We need the smaller of two springs on a skateboard truck's steering bolt, the one between the swinging hanger and the washer under the bolt's head.

Heights are from the floor of the hanger's seat, which is 25.2 mm across with a wall about 2 mm high. The washer's inside face is 9.8 mm up. It is a shallow cup facing down, 19.8 mm inside, 1.8 deep, with a 2.8 mm corner radius. The bolt is 9.525 mm.

In a hard turn the hanger tips 21° against the washer, either way, and the spring must push it back. It should be slightly squeezed at rest, and carries up to 2,000 N when the rider tightens the bolt. Outdoors, grit, changed by hand. Yearly need: 100,000.

With under 10 mm of height, the shape has to limit how far the rubber is crushed. A straight cylinder would be squeezed by 12.25 x sin 21°, about 4.4 mm, at its edge. A cone that narrows toward the washer brings the edge in to 8.8 mm from the axis, where the squeeze is about 3.2.

So the wide end is 24.5 mm, a loose fit in the hanger's seat, and the nose is 17.6. A 3 mm radius on the nose follows the washer's corner. The flank leans 10 degrees at the seat and curves in from there.

Free height is 10.5, which gives 0.7 mm of squeeze at rest. The bore is 9.6 at the nose and widens slightly downward for the core pin.

The material is poured polyurethane, 90 Shore A, cured nose down so that the flash ends up in the hanger's seat.

The part in CadQuery (millimetres):

```python
"""Upper bushing."""

import math
import cadquery as cq

BUSHING_D, BUSHING_BORE, BUSHING_DRAFT = 24.5, 9.6, 0.6
UPPER_H = 10.5
UPPER_BUSHING = (UPPER_H, 17.6, 3, 10)  # its nose fits the inside of the upper washer


def tan(degrees):
    return math.tan(math.radians(degrees))


def bushing(height, nose_d, nose_r, lean):
    """A barrelled cone with its wide end on z = 0."""
    wide, nose = (BUSHING_D / 2, 0), (nose_d / 2, height)
    bore_bottom = (BUSHING_BORE / 2 + height * tan(BUSHING_DRAFT), 0)
    bore_top = (BUSHING_BORE / 2, height)
    barrel = cq.Edge.makeTangentArc(cq.Vector(*wide), cq.Vector(-tan(lean), 1), cq.Vector(*nose))
    half = (
        cq.Sketch()
        .segment(wide, bore_bottom)
        .segment(bore_bottom, bore_top)
        .segment(bore_top, nose)
        .edge(barrel)
        .assemble()
        .vertices(">Y and (not <X)")
        .fillet(nose_r)
    )
    return cq.Workplane("XZ").placeSketch(half).revolve(360, (0, 0, 0), (0, 1, 0))


result = bushing(*UPPER_BUSHING)
```
